- Carries a small servo motor, which hangs below it, and lets it move to tension a toothed belt.
- Datum: the motor's axis with the belt tight, and its mounting face as z = 0. x points away from the driven pulley, whose axis is at x = -84.
- Motor: 40 mm square, 30 mm pilot, four M4 screws from below on a 46 mm circle.
- It sits in an open fork 59.1 mm wide. The fork's top is at z = 4, with M4 threads at x = -14 and 2, y = ±34.5.
- Adjustment: 3 mm inward, 1 mm outward.
- Belt pull at peak torque: 45 N at z = 17.75.
- It leaves upward with the motor, after moving 3 mm inward, through an opening that starts at x = -28, is 84 mm wide and ends at 106 mm radius about the pulley's axis.
- 300 a year.

The fork must guide the motor squarely while four screws clamp it. So the piece is a stepped plate, milled from 6061-T6, 8 mm thick in the middle.

The middle is 59 mm wide and sinks 4 mm into the fork with 0.1 mm of play. Its flanks are about 38 mm long. Ears 4 mm thick widen the top to 78 mm and lie on the fork. The motor's pilot bore and the flanks are cut in one set-up, so the shaft follows the fork.

Four slots, 4.5 mm wide with 4 mm of travel, are offset by 1 mm to give the 3 mm inward and 1 mm outward. The motor's screws thread into the plate from below.

The outer end tapers to 40 mm. Moved inward, its corners then lie 105 mm from the pulley's axis and pass the 106 mm opening. At full width they would lie at 109 mm and jam.

The model, in CadQuery:

```python
"""Motor slide. The motor hangs under it, and both go in and come out from above. Origin on the motor's face."""

import cadquery as cq

CLEARANCE = {3: 3.4, 4: 4.5, 5: 5.5, 6: 6.6, 8: 9.0}  # ISO 273 medium
LEAD_IN = 0.5  # chamfer on seats and spigots
SMALL_MOTOR = dict(side=40, length=95, flange=4.5, pilot=30, pcd=46, screw=4, shaft=8, reach=25, plug=10, stagger=5.5)  # 100 W, 40 mm flange
TENSION_SLOT, TENSION_SHIFT = 4, 1  # the motor slides 3 in and 1 out
MOTOR_PLATE_T = 8
SLIDE_L, SLIDE_W, SLIDE_EAR_W, SLIDE_EAR_END, SLIDE_EAR_T = 44, 59, 78, 10, 4  # the motor and its plugs pass through the fork
SLIDE_SCREW_X, SLIDE_SCREW_Y = (-14, 2), 34.5  # about the motor

SLIDE_SCREWS = [(x, side * SLIDE_SCREW_Y) for x in SLIDE_SCREW_X for side in (-1, 1)]

half, sunk = SLIDE_L / 2, MOTOR_PLATE_T - SLIDE_EAR_T
side = [(half, SMALL_MOTOR["side"] / 2), (SLIDE_EAR_END, SLIDE_EAR_W / 2), (-half, SLIDE_EAR_W / 2)]

under_ears = (
    cq.Workplane("XY")
    .pushPoints([(0, SLIDE_W), (0, -SLIDE_W)])
    .box(2 * SLIDE_L, SLIDE_W, sunk, centered=(True, True, False))
)

slide = (
    cq.Workplane("XY")
    .polyline(side + [(x, -y) for x, y in side[::-1]])
    .close()
    .extrude(MOTOR_PLATE_T)
    .edges("|Z")
    .fillet(3)
    .cut(under_ears)
)

# the motor's pilot seat, with its lead-in below
slide = (
    slide.faces(">Z")
    .workplane(origin=(0, 0, 0))
    .pushPoints([(0, 0)])
    .hole(SMALL_MOTOR["pilot"])
    .faces("<Z")
    .edges(cq.selectors.RadiusNthSelector(-1))
    .chamfer(LEAD_IN)
)

slide = (
    slide.faces(">Z")
    .workplane(origin=(0, 0, 0))
    .pushPoints([(x + TENSION_SHIFT, y) for x, y in SLIDE_SCREWS])
    .slot2D(TENSION_SLOT + CLEARANCE[4], CLEARANCE[4])
    .cutThruAll()
    .polarArray(SMALL_MOTOR["pcd"] / 2, 45, 360, 4)
    .hole(SMALL_MOTOR["screw"])
)

result = slide
```
